Please design the sheet from which a servo rotor's core is stacked: 100 to a core 50 mm long, so a million a year.

- Shaft: seat 30.04 across, one keyway 4 wide and 2.2 deep.
- Magnets: two rows of eight, each row 25 long. Each magnet is 21.2 wide with an inner radius of 30, and is glued on. The second row must stand 7.5° round from the first.
- End rings: eight 5 mm holes on a 52 circle, at 45° steps.

Peak torque is 18 N m. Stator slots passing the rotor make its flux ripple. The core is pressed onto the shaft, so the sheets must arrive there as packs and not singly.

One sheet has to serve two staggered rows. I set the key tab 3.75° off the middle of a pole. Turn a pack over and its poles lie 3.75° off the other way, which gives the 7.5° with a single die.

The sheet is 0.5 mm M400-50A, stamped; thin sheets keep the ripple's eddy currents small. Four half-sheared pegs, 3 mm across and 0.25 high, lock each blank to the next in the die, so fifty leave as one pack. With pegs on every sheet nothing would part the packs: the fiftieth sheet's pegs would grip the next pack too. So the die has punches that pierce every fiftieth sheet right through, 2.98 mm across at the four places. This sheet, `end_sheet` in the program, closes the pack's peg end: it takes its neighbour's pegs and has none of its own. The four places lie on the 52 circle, where the 5 mm holes of the end rings clear any burr from the piercing.

Eight nibs on the 60 mm rim, 1.6 wide and 0.7 high, stand in the 1.9 mm gaps between magnets and place them for gluing.

The bore is 30, 0.04 tight. The tab is 3.9 wide and 2 high: 18 N m at 14 mm is 1290 N. Its rounded corners and the curve of the bore leave 1.5 mm of flat flank, so over 50 × 1.5 mm that is about 17 MPa. Four 5 mm holes lie on a 44 circle.

The part in FreeCAD (millimetres):

```python
"""Rotor lamination. The tab stands half the stagger off a pole; turned over, the same pack carries the other row."""

import math
import FreeCAD as App
import Part
from FreeCAD import Vector

LAMINATION_T = 0.5
INTERLOCK_D, INTERLOCK_PIT, INTERLOCK_H = 3, 2.98, 0.25  # half-sheared pegs, each tight in the pit of the next lamination
POLES, CORE_D, CORE_BORE = 8, 60, 30
STAGGER = 7.5
NIB_W, NIB_H = 1.6, 0.7
TAB_W, TAB_H = 3.9, 2
CORE_HOLE_PCD, CORE_HOLE_D = 44, 5
BALANCE_PCD = 52
Z_AXIS = Vector(0, 0, 1)


def polar(r, angle):
    return Vector(r * math.cos(math.radians(angle)), r * math.sin(math.radians(angle)), 0)


def bolt_circle(pcd, count, start=0):
    return [polar(pcd / 2, start + 360 * k / count) for k in range(count)]


def rounded_plate(length, width, radius):
    """A plate of lamination thickness, centred on the origin, with rounded corners."""
    plate = Part.makeBox(length, width, LAMINATION_T, Vector(-length / 2, -width / 2, 0))
    corners = [e for e in plate.Edges if e.BoundBox.ZLength > LAMINATION_T / 2]
    return plate.makeFillet(radius, corners)


def interlocked(blank, places):
    """A lamination with a peg above and a pit below at each place; the die stacks them into a pack."""
    pegs = [Part.makeCylinder(INTERLOCK_D / 2, LAMINATION_T + INTERLOCK_H, p) for p in places]
    pits = [Part.makeCylinder(INTERLOCK_PIT / 2, INTERLOCK_H, p) for p in places]
    return blank.multiFuse(pegs).removeSplitter().cut(pits)


ROTOR_INTERLOCKS = bolt_circle(BALANCE_PCD, 4)  # in line with holes of the balance ring

# core with its nibs, the first nib on the seam of the cylinder
nib = rounded_plate(2 * NIB_H, NIB_W, 0.3).translated(Vector(CORE_D / 2, 0, 0))
nibs = [nib.rotated(Vector(0, 0, 0), Z_AXIS, 360 * k / POLES) for k in range(POLES)]
blank = Part.makeCylinder(CORE_D / 2, LAMINATION_T).multiFuse(nibs).removeSplitter()
blank = blank.rotated(Vector(0, 0, 0), Z_AXIS, (360 / POLES + STAGGER) / 2)

# bore, its seam under the tab
bore = Part.makeCylinder(CORE_BORE / 2, LAMINATION_T).rotated(Vector(0, 0, 0), Z_AXIS, -90)
tab = rounded_plate(TAB_W, 2 * TAB_H, 0.4).translated(Vector(0, -CORE_BORE / 2, 0))
blank = blank.cut(bore).fuse(tab).removeSplitter()

blank = blank.cut([Part.makeCylinder(CORE_HOLE_D / 2, LAMINATION_T, p) for p in bolt_circle(CORE_HOLE_PCD, 4, 45)])

result = interlocked(blank, ROTOR_INTERLOCKS)
Part.show(result)
```
